This body guides the saddle that raises and lowers a welding gun on a small carriage. Datum: the point where the carriage arm's axis meets the body's flat back. Forward is toward the gun.

- Behind: a collar with a round pilot, 33 mm in diameter and 1 mm high, on the datum. It has two M4 threads, 11 mm up and 5 mm to each side.
- In front: the saddle's 60° dovetail tongue, 54 mm long and 7 mm deep. Its rear face runs 19 mm forward of the back. With a 3 mm gib on one flank it needs 35 mm at the mouth. Play must be adjustable from the side.
- At mid-travel the tongue reaches from 36 mm below to 18 mm above the datum. It moves 42 mm down and 43 mm up.
- An M10 screw runs vertically, 13 mm forward. Its nut is 16 mm wide and comes within 5.5 mm of the back.
- A plate closes each end, with M3 screws 4 and 15 mm forward, 20 mm to each side.
- Load: 45 N, up to 240 mm in front of the body.
- Spatter and dust; 300 a year.

Tongue and travel set the length: 54 + 85 = 139 mm, with the end plates as stops. I mill the body from 6061-T6, with channel and dovetail in one set-up so that they are parallel, and anodise it for the sliding faces.

The dovetail opens from 35 mm at the mouth to 43 mm at its floor. A body 52 mm wide leaves 4.5 mm of wall at the thinnest place. Five M4 threads, 26 mm apart in one side, press the gib, from 44 mm above the datum to 60 mm below it. Three of them span 52 mm, less than the tongue's 54 mm, so at any height it has at least two screws behind it. At the top of its travel it reaches from 7 to 61 mm above, past those at 18 and 44 mm; at the bottom, from 78 to 24 mm below, past those at 60 and 34 mm. Only three threads, 14 mm above the datum and 16 and 46 mm below it, would leave it one screw at either end, and its play couldn't be taken up there.

Behind the dovetail a 20 mm channel clears the nut by 2 mm on each side and leaves a 5 mm back. The collar's screws go in from this channel with countersunk heads, clear of the nut. They sit above the arm's axis because the load pulls the top away: 45 N × 0.266 m = 12 N m, over 27.5 mm to the pilot's lower edge, is about 220 N a screw. The 1 mm recess centres the collar.

The part in OpenSCAD (millimetres):

```openscad
// Slide body.

$fn = 96;
eps = 0.01;

// Screw tables: [thread, size]
PITCH = [[3, 0.5], [4, 0.7], [5, 0.8], [6, 1.0], [8, 1.25], [10, 1.5]];
TAP_DRILL = [[3, 2.5], [4, 3.3], [5, 4.2], [6, 5.0], [8, 6.8], [10, 8.5]];
CLEARANCE = [[3, 3.4], [4, 4.5], [5, 5.5], [6, 6.6], [8, 9.0]];
SUNK_HEAD = 2.24;
DRILL_POINT = 140;
RUN = 0.05;
COLLAR_D = 33;
COLLAR_PILOT = 1;
COLLAR_SCREWS = [for (s = [-1, 1]) [s * 5, 11]];
SLIDE_T = 26;
SLIDE_W = 52;
SLIDE_BOTTOM = -78;
SLIDE_TOP = 61;
DOVETAIL_HALF = 17.5;
DOVETAIL_DEPTH = 7;
DOVETAIL_ANGLE = 60;
CHANNEL_W = 20;
SLIDE_BACK = 5;
GIB_SCREW_X = -22;
GIB_SCREWS = [for (k = [0:4]) 44 - 26 * k];  // at any height, two or more lie behind the tongue
END_SCREWS = [for (x = [-15, -4], s = [-1, 1]) [x, s * 20]];

// A hole down from z = 0 whose wall runs through [diameter, depth] points.
module hole(wall) {
    last = wall[len(wall) - 1];
    rotate_extrude()
        polygon(concat(
            [[0, eps], [wall[0][0] / 2, eps]],
            [for (w = wall) [w[0] / 2, -w[1]]],
            last[0] > 0 ? [[0, -last[1]]] : []
        ));
}

function point_of(d) = d / 2 / tan(DRILL_POINT / 2);

module drilled(d, depth) {
    hole([[d, 0], [d, depth]]);
}

// A blind thread, drilled two pitches deeper.
module tapped(d, depth) {
    core = lookup(d, TAP_DRILL);
    end = depth + 2 * lookup(d, PITCH);
    hole([[d, 0], [d, depth], [core, depth], [core, end], [0, end + point_of(core)]]);
}

// A thread right through.
module threaded(d, depth) {
    drilled(d, depth);
}

module countersunk(d, depth) {
    head = SUNK_HEAD * d;
    clear = lookup(d, CLEARANCE);
    hole([[head, 0], [clear, (head - clear) / 2], [clear, depth]]);
}

DOVETAIL_FLOOR = DOVETAIL_DEPTH - SLIDE_T;

// Half width of the dovetail in the slide's body at x.
function flank(x) = DOVETAIL_HALF + (x + SLIDE_T) / tan(DOVETAIL_ANGLE);

half = [
    [-SLIDE_T - eps, flank(-SLIDE_T - eps)],
    [DOVETAIL_FLOOR, flank(DOVETAIL_FLOOR)],
    [DOVETAIL_FLOOR, CHANNEL_W / 2],
    [-SLIDE_BACK, CHANNEL_W / 2]
];

module profile() {
    difference() {
        translate([-SLIDE_T, -SLIDE_W / 2])
            square([SLIDE_T, SLIDE_W]);
        polygon(concat(
            [for (p = half) [p[0], -p[1]]],
            [for (i = [len(half) - 1:-1:0]) half[i]]
        ));
    }
}

difference() {
    translate([0, 0, SLIDE_BOTTOM])
        linear_extrude(SLIDE_TOP - SLIDE_BOTTOM)
            profile();

    rotate([0, 90, 0])
        drilled(COLLAR_D + RUN, COLLAR_PILOT);

    for (s = COLLAR_SCREWS)
        translate([-SLIDE_BACK, s[0], s[1]])
            rotate([0, -90, 0])
                countersunk(4, SLIDE_BACK);

    for (z = GIB_SCREWS)
        translate([GIB_SCREW_X, -SLIDE_W / 2, z])
            rotate([90, 0, 0])
                threaded(4, 9);

    for (s = END_SCREWS) {
        translate([s[0], s[1], SLIDE_TOP])
            tapped(3, 8);
        translate([s[0], s[1], SLIDE_BOTTOM])
            rotate([180, 0, 0])
                tapped(3, 8);
    }
}
```
